- Front wheel rim for a camera-guided indoor race car that students service. 40 a year.
- Datum: the wheel's axis and the tyre's middle plane, outward positive, in mm.
- Tyre: 65 x 24 with foam liner, glued on a 51 seat. Its outer side has a step for a 53 lip, 1.5 wide.
- Hub: a hexagon, 12 across flats, ends at -6.5 and reaches back to -11.5. An M4 thread goes on to +6. The lock nut is 7 across flats and 5 high, and is tightened with a socket.
- Behind the wheel: a steering part 14 across ends at -12.5. Chassis ears, 19 to 23 from the axis, reach out to -10.5 at every steering angle.
- Load: 7 N sideways at the tread in a bend, and knocks against foam barriers.

The chassis ears reach inside the wheel, so the rim is an open barrel at the back. Its bore is 48 mm, which passes the ears with about 1 mm to spare and leaves a 1.5 mm wall under the tyre seat. All spokes lie in the outer half.

There are twelve spokes in six pairs, 1.5 mm wide. They are about 9 mm deep at the barrel and 6 at the hub, because their outer faces sink by about 3. Depth along the axle is what resists side force.

Between hexagon and nut is a solid web of 6 mm. It puts the nut from -0.5 to +4.5, so 1.5 mm of thread shows. The nut's well is 11 mm wide for the socket. The hexagon socket has 0.3 mm of play and a bevelled mouth.

Forty a year don't pay for a mould. PA12 powder prints the spokes without supports, and it is tough enough for knocks.

The model, in build123d:

```python
"""Front rim."""

import math
from build123d import *

TRACK = 139
RIM_W, RIM_LIP_D, RIM_OPENING = 23.6, 53, 40
RIM_D, RIM_BORE, RIM_LIP = 51, 48, 1.5
SPOKE_PAIRS, SPOKE_W, SPOKE_DEPTH, SPOKE_ROOT, SPOKE_TIP = 6, 1.5, 9, 6, 17
FRONT_HUB_D, FRONT_DISH, NUT_WELL_D = 14.5, 3.5, 11
HUB_WEB = 6
KINGPIN_X = 50
M4_CLEAR = 4.4
BARREL_OUT = 7
HEX_AF = 12
HEX_L = 6
HEX_BOSS = 1
ON_FLOOR = (Align.CENTER, Align.CENTER, Align.MIN)
CUT = Mode.SUBTRACT


def sin(degrees):
    return math.sin(math.radians(degrees))


def cos(degrees):
    return math.cos(math.radians(degrees))


def polar(r, degrees):
    return r * cos(degrees), r * sin(degrees)


def rounds(places, d, z, mode=Mode.ADD):
    """Upright cylinders between two heights, for the part being built."""
    with Locations(*[(x, y, min(z)) for x, y in places]):
        return Cylinder(d / 2, abs(z[1] - z[0]), align=ON_FLOOR, mode=mode)


AXIS = [(0, 0)]


def outline(corners, plane=Plane.XY):
    """A sketch through corners (x, y) or (x, y, radius)."""
    if sum(a[0] * b[1] - a[1] * b[0] for a, b in zip(corners, corners[1:] + corners[:1])) < 0:
        corners = corners[::-1]
    with BuildSketch() as sketch:
        Polygon(*[c[:2] for c in corners], align=None)
        for x, y, *radius in corners:
            if radius and radius[0]:
                fillet(sketch.vertices().sort_by_distance((x, y, 0))[0], radius[0])
    return plane * sketch.sketch


def lathe(profile, mode=Mode.ADD):
    """Revolves corners (r, z) about z, for the part being built."""
    return revolve(outline(profile, Plane.XZ), Axis.Z, mode=mode)


def hexagon(across_flats, z=0):
    """A hexagon with its flats toward x."""
    with BuildSketch(Plane.XY.offset(z)) as sketch:
        RegularPolygon(across_flats / 2, 6, major_radius=False, rotation=30)
    return sketch.sketch


def spoked_rim(hub_d, dish):
    """The barrel with its lip, and six pairs of spokes that sink toward the hub."""
    face, root = RIM_W / 2, hub_d / 2 - 0.8
    with BuildPart() as part:
        lathe([(RIM_BORE / 2, -face), (RIM_D / 2 - 0.5, -face), (RIM_D / 2, -face + 0.5), (RIM_D / 2, face - RIM_LIP), (RIM_LIP_D / 2, face - RIM_LIP),
               (RIM_LIP_D / 2, face), (RIM_OPENING / 2, face), (RIM_OPENING / 2, face - RIM_LIP), (RIM_BORE / 2, face - RIM_LIP - 3)])
        with BuildSketch(Plane.XY.offset(face - 0.4)):
            for k in range(SPOKE_PAIRS):
                for side in (1, -1):
                    a = polar(root, k * 360 / SPOKE_PAIRS + side * SPOKE_ROOT)
                    b = polar(RIM_BORE / 2 + 0.3, k * 360 / SPOKE_PAIRS + side * SPOKE_TIP)
                    SlotCenterPoint(((a[0] + b[0]) / 2, (a[1] + b[1]) / 2), b, SPOKE_W)
        extrude(amount=-SPOKE_DEPTH)
        lathe([(0, face - dish), (root - 1, face - dish), (RIM_OPENING / 2 - 1, face - 0.2), (0, face - 0.2)], CUT)
    return part.part


HEX_FACE = KINGPIN_X + BARREL_OUT + HEX_L - TRACK / 2

face, back, socket_r = RIM_W / 2, HEX_FACE - HEX_L + HEX_BOSS + 0.5, 9
with BuildPart() as part:
    add(spoked_rim(FRONT_HUB_D, FRONT_DISH))
    lathe([(0, back), (socket_r, back), (socket_r, HEX_FACE + 2), (FRONT_HUB_D / 2, HEX_FACE + HUB_WEB), (FRONT_HUB_D / 2, face, 0.6), (0, face)])
    extrude(hexagon(HEX_AF + 0.3, back), HEX_FACE - back, mode=CUT)
    extrude(hexagon(HEX_AF + 1.3, back), 0.5, taper=45, mode=CUT)
    rounds(AXIS, M4_CLEAR, (back, face), CUT)
    rounds(AXIS, NUT_WELL_D, (HEX_FACE + HUB_WEB, face), CUT)

result = part.part
```
